Four corner wheels of a rover steer, each on an upright shaft. Design the part that holds the shaft's bearings in the steering box. Heights are from the lower bearing's underside.

- Bearings: two of 20 × 42 × 12 mm, sealed, outer faces at 0 and 76 mm, one fitted from each end.
- Box floor: top at 34 mm, underside at 26 mm, 48 mm hole, four M5 threads at 45° on a 73 mm circle.
- Wheel fork: turns below the floor. Its plates are 55 mm apart and reach up to 17 mm.
- Encoder reader: underside at 79 mm, two M3 screws on a 50 mm circle. Its ring reaches down to the upper bearing.
- Motor mount: 58.1 mm bore, centred by this part; it stands at 40 mm and shares the four floor screws.
- Worst load: 850 N sideways, 237 mm below the datum.
- Dusty; four a year.

The side load works on a long lever. The lower bearing gets 850 × 307/64 = 4.1 kN and the upper one 3.2 kN, in opposite directions. Both seats must also line up with the motor above, so I turn the housing from one piece of 6061-T6.

A 48 mm nose passes down through the floor and carries the lower bearing between the fork's plates, with 3.5 mm free on each side. The flange, 84 × 6 mm, sits on the floor. Above it the 58 mm barrel centres the motor mount.

Each 42 mm seat ends at a shoulder, with a 38 mm bore between them. The top stands 3 mm above the upper bearing, where it takes the encoder's two threads.

I relieve the barrel to 46 mm where nothing touches it. There 87 N·m on 5,100 mm³ gives 17 MPa. The nose sees about the same beside the flange.

The model, in build123d:

```python
"""Steering housing."""

import math
from build123d import *

BRACKET_THROAT = 372
BLOCK_H = 20
BLOCK_TOP = BRACKET_THROAT + BLOCK_H
BOX_FLOOR = 428
BASE_T = 8
BASE_TOP = BOX_FLOOR + BASE_T
STEER_FLANGE_D, STEER_BARREL_D, STEER_NOSE_D = 84, 58, 48
STEER_SPAN = 76
STEER_NECK = 2
PIVOT_FLANGE_T = 8
LIP = 3
STEER_SEAT = BLOCK_TOP + PIVOT_FLANGE_T + STEER_NECK  # outer face of the lower bearing, which hangs between the fork's plates; this height, BRACKET_THROAT, BLOCK_TOP, BOX_FLOOR and BASE_TOP count from the ground
CHEEK_LIP = 1.4
ENCODERS = {20: (57, 50, -LIP), 25: (64, 57, -CHEEK_LIP)}  # bore: reader diameter, hole circle, start of the hub
PITCH = {2.5: 0.45, 3: 0.5, 4: 0.7, 5: 0.8, 6: 1, 8: 1.25}
CLEAR = {2.5: 2.9, 3: 3.4, 4: 4.5, 5: 5.5, 6: 6.6, 8: 9}
DRILL_POINT = 118
TIGHT = 0.02
HERE = Location()
OVER = Rot(180, 0, 0)


def sin(a):
    return math.sin(math.radians(a))


def cos(a):
    return math.cos(math.radians(a))


def circle(d, count, z=0, start=0, turn=HERE):
    return [Pos(d / 2 * cos(a), d / 2 * sin(a), z) * turn for a in (start + 360 * k / count for k in range(count))]


def lifted(spots, by, turn=HERE):
    return [spot * Pos(0, 0, by) * turn for spot in spots]


def reader_spots(bore, z=0):
    return circle(ENCODERS[bore][1], 2, z, 45)


STEER_BOLTS = circle(73, 4, BASE_TOP, 45)


def rod(d, z0, z1, spots=(HERE,), mode=Mode.ADD):
    with Locations(*lifted(spots, (z0 + z1) / 2)):
        Cylinder(d / 2, abs(z1 - z0), mode=mode)


def turned(*section):
    """Revolves a closed section of (diameter, z) corners about z; a third figure is the corner's chamfer."""
    points = []
    for before, here, after in zip(section[-1:] + section[:-1], section, section[1:] + section[:1]):
        a, b, c = (Vector(p[0] / 2, p[1]) for p in (before, here, after))
        points += [b + (p - b).normalized() * here[2] for p in (a, c)] if len(here) > 2 else [b]
    with BuildSketch(Plane.XZ) as sketch:
        with BuildLine():
            Polyline(*points, close=True)
        make_face()
    revolve(sketch.sketch, axis=Axis.Z)


def waist(outside, d, z0, z1):
    """The corners of a relief in a turned barrel."""
    return (outside, z0), (d, z0), (d, z1), (outside, z1)


def holes(spots, d, depth):
    rod(d, 0, -depth, spots, Mode.SUBTRACT)


def blind(spots, d, depth):
    """Drilled holes that end in the drill's point."""
    holes(spots, d, depth)
    point = d / 2 / math.tan(math.radians(DRILL_POINT / 2))
    with Locations(*lifted(spots, -depth, OVER)):
        Cone(d / 2, 0, point, align=(Align.CENTER, Align.CENTER, Align.MIN), mode=Mode.SUBTRACT)


def tapped(spots, m, depth):
    """Blind threads, drilled three pitches deeper."""
    blind(spots, round(m - PITCH[m], 1), depth + 3 * PITCH[m])
    holes(spots, m, depth)


top, flange = STEER_SPAN + LIP, BASE_TOP - STEER_SEAT
with BuildPart() as housing:  # z = 0 is the lower bearing's face; each bearing goes in from its own end, up to a shoulder
    turned((42 - TIGHT, 0, 0.5), (STEER_NOSE_D, 0, 0.5), (STEER_NOSE_D, flange), (STEER_FLANGE_D, flange, 0.5), (STEER_FLANGE_D, flange + 6, 0.5), (STEER_BARREL_D, flange + 6),
           *waist(STEER_BARREL_D, 46, flange + 9, STEER_SPAN - 15), (STEER_BARREL_D, top, 0.8), (42 - TIGHT, top, 0.5), (42 - TIGHT, STEER_SPAN - 12), (38, STEER_SPAN - 12), (38, 12), (42 - TIGHT, 12))
    holes(lifted(STEER_BOLTS, 6 - STEER_SEAT), CLEAR[5], 6)
    tapped(reader_spots(20, top), 3, 7)

result = housing.part
```
